- Painted cover for half of a humanoid's pelvis. One shape is to serve front and rear, turned half round.
- Datum: the pelvis's upright centre line, and the top of its lower plate.
- It stands between two level plates, 96 mm apart, and must not rub on either.
- Inside it must clear a flat web 48.5 mm from the centre, which reaches 141 mm to each side, a box on that web that reaches 62.5 mm out, and a lead that runs round the sides at 153.5 mm.
- It is bonded to a bracket under the upper plate, which reaches 82 mm to each side and can be shaped to suit.
- The two halves meet at the robot's sides and must come off separately.
- Outside each corner an eye bolt hangs from the upper plate, 170 mm to the side and 54 mm to the front or rear. Its ring reaches in to 157.3 mm from the centre. The eye bolts are screwed in after the covers.
- Loads: only handling by the crew. Indoors.
- 40 a year.

The band is a thin, curved shell some 326 mm wide, and it carries nothing. Vacuum forming in ABS suits that: 40 a year come off one simple tool, where an injection mould would never be paid back.

The tool is drawn off toward the front, so the side walls lean in by 2.5° and nothing is undercut. The faces bulge by 5 mm at mid-height, which stiffens the sheet.

The wall is 2.5 mm. The front stands 75 mm from the centre and the sides 163 mm, so the box inside keeps at least 6 mm, and the lead about 6 mm at the robot's sides. The web's ends come closest, with about 1 mm at the shell's upper and lower edges. After forming, the shell is trimmed to 94.8 mm high, which leaves 0.6 mm to each plate. Its ends stop 1 mm short of the pelvis's middle, so there is a 2 mm gap between the halves and either one can be taken off alone. The two eye bolts at its corners must be unscrewed first: pulled straight off, its sides would strike their rings by some 4 mm.

The part in CadQuery (millimetres):

```python
"""Pelvis band, drawn as the front half: the front is -y, and the lower plate's top lies at z = 878."""

import math
import cadquery as cq

PELVIS_BOTTOM = 872
PELVIS_TOP = 980
WALL = 2.5
BAND = (((878, 158, -70, 70), (888, 161, -73, 73), (926, 163, -75, 75), (964, 161, -73, 73), (974, 158, -70, 70)), (4.1, 4.1), 0, 2.5)  # rows, full, mid, draft


def outline(z, half, front, back, full, mid, draft):
    """A closed section at height z: two half superellipses that meet on the widest line."""
    edges, lean = [], math.tan(math.radians(draft))
    for reach, power in zip((front - mid, back - mid), full):
        fine = []
        for t in [k * math.pi / 400 for k in range(401)]:
            x = half * math.copysign(abs(math.cos(t)) ** (2 / power), math.cos(t))
            y = reach * round(math.sin(t), 9) ** (2 / power)
            fine.append(cq.Vector(x * (1 - lean * abs(y) / half), mid + y, z))
        run = [0]
        for a, b in zip(fine, fine[1:]):
            run.append(run[-1] + (b - a).Length)
        points, i = [fine[0]], 0
        for k in range(1, 14):
            s = run[-1] * k / 14
            while run[i + 1] <= s:
                i += 1
            points.append(fine[i] + (fine[i + 1] - fine[i]) * ((s - run[i]) / (run[i + 1] - run[i])))
        points.append(fine[-1])
        ways = [cq.Vector(-lean, math.copysign(1, way * reach), 0) * (run[-1] / 14) for way in (1, -1)]
        edges.append(cq.Edge.makeSpline(points, tangents=ways, parameters=list(range(15)), scale=False))
    return cq.Wire.assembleEdges(edges)


def even(rows):
    """Rows at even steps, on curves that pass through the given ones and never overshoot them."""
    steps = [math.dist(a, b) for a, b in zip(rows, rows[1:])]
    rates = [[(v - u) / h for u, v in zip(a, b)] for a, b, h in zip(rows, rows[1:], steps)]
    slopes = [rates[0], *([2 * p * q / (p + q) if p * q > 0 else 0 for p, q in zip(a, b)] for a, b in zip(rates, rates[1:])), rates[-1]]
    out, count = [rows[0]], 2 * len(rows) - 1
    for i in range(1, count - 1):
        s, k = i * sum(steps) / (count - 1), 0
        while s > steps[k]:
            s, k = s - steps[k], k + 1
        t, h = s / steps[k], steps[k]
        out.append([(1 + 2 * t) * (1 - t) ** 2 * a + t * (1 - t) ** 2 * h * p + t * t * (3 - 2 * t) * b + t * t * (t - 1) * h * q
                    for a, b, p, q in zip(rows[k], rows[k + 1], slopes[k], slopes[k + 1])])
    return [*out, rows[-1]]


def skin_body(skin, wall=0.0, ends=(-1, 1)):
    """The solid inside a skin; with wall, the room inside its shell, whose two ends are shifted by ends."""
    rows, full, mid, draft = skin
    moved = []
    for k, row in enumerate(rows):
        a, b = rows[max(k - 1, 0)], rows[min(k + 1, len(rows) - 1)]
        slopes = [(b[i] - a[i]) / (b[0] - a[0]) for i in (1, 2, 3)]
        shift = {0: ends[0], len(rows) - 1: ends[1]}.get(k, 0) if wall else 0
        moved.append((row[0] + shift, *(v + shift * s + way * wall * math.hypot(1, s) for v, s, way in zip(row[1:], slopes, (-1, 1, -1)))))
    wires = [outline(*row, full, mid, draft) for row in even(moved)]
    return cq.Workplane(obj=cq.Solid.makeLoft(wires))


def block(xs, ys, zs):
    return cq.Workplane(origin=(xs[0], ys[0], zs[0])).box(xs[1] - xs[0], ys[1] - ys[0], zs[1] - zs[0], centered=False)


PELVIS_PLATE = 6
PELVIS_FLOOR = PELVIS_BOTTOM + PELVIS_PLATE
PELVIS_ROOF = PELVIS_TOP - PELVIS_PLATE
BAND_RIM = -1
BAND_EDGES = (PELVIS_FLOOR + 0.6, PELVIS_ROOF - 0.6)

band = (
    skin_body(BAND)
    .cut(skin_body(BAND, WALL))
    .intersect(block((-200, 200), (-100, BAND_RIM), BAND_EDGES))
)

result = band
```
